A small 12 V switch on a handbrake lights the warning lamp. Its sheet-steel frame is earthed; its brass terminal is live. This part holds the terminal to the frame, keeps the two apart and guides the plunger.

Datum: the inner face of the frame's rear upright, + towards the inside.
- Upright: 1.21 mm thick, with a 4.4 mm square window, corners R0.8.
- Terminal: 0.8 mm thick, an 8.4 mm disc with the same window, and a blade that must not swing round when the lamp's plug is pushed on.
- A spring of 6.4 mm bore stands on the terminal's inner face.
- The plunger's round tail, 2.5 mm, slides 2.5 mm through the middle. Its end head comes within 1.29 mm of the upright's outer face.
- Under 0.5 A; -30 to 80 °C, damp. 120,000 a year.

The part insulates, locates and fastens at once, so it is one moulding in PA6, which insulates, is tough and can be heat staked.

A flange 8.4 mm across and 1.2 mm thick sits between upright and terminal and keeps them apart. From each side of it a 4.2 mm square spigot passes through a window. The square shape stops the terminal from turning on the body, and the body from turning in the frame.

After fitting, both spigot ends are staked into 6 mm heads, 0.7 mm thick. The inner head fits inside the spring's 6.4 mm bore, so the spring still stands on brass. The outer one leaves about 0.6 mm before the plunger's end head.

A 2.7 mm bore runs right through and guides the 2.5 mm tail. That leaves 0.75 mm of wall at the flats of the spigots, enough for a part that carries only the plug's push and a light spring.

CAD program (CadQuery, mm):

```python
"""Switch body. Carries the terminal clear of the frame and guides the plunger's tail; z = 0 on the rear upright."""

from math import pi
import cadquery as cq

PLAY = 0.2
STRIP = 1.21
TAIL_D = 2.5
SEAT_D, SEAT_T = 8.4, 1.2
SPIGOT, SPIGOT_R, STAKE_D, STAKE_T = 4.2, 0.8, 6, 0.7  # square, so that the terminal cannot turn
BLADE_T = 0.8


def ring(outside, bore, long):
    return cq.Workplane("XY").circle(outside / 2).circle(bore / 2).extrude(long)


def spigot(long):
    return cq.Workplane("XY").rect(SPIGOT, SPIGOT).extrude(long).edges("|Z").fillet(SPIGOT_R)


staked = True

bore = TAIL_D + PLAY
head = ring(STAKE_D, bore, STAKE_T)
spare = 0 if staked else head.val().Volume() / (spigot(1).val().Volume() - pi * bore**2 / 4)
body = (
    cq.Workplane("XY")
    .circle(SEAT_D / 2)
    .extrude(SEAT_T)
    .union(spigot(STRIP + SEAT_T + BLADE_T + 2 * spare).translate((0, 0, -STRIP - spare)))
    .faces(">Z")
    .workplane(origin=(0, 0, 0))
    .hole(bore)
)
if staked:
    for z in (-STRIP - STAKE_T, SEAT_T + BLADE_T):
        body = body.union(head.translate((0, 0, z)), clean=False)

result = body
```
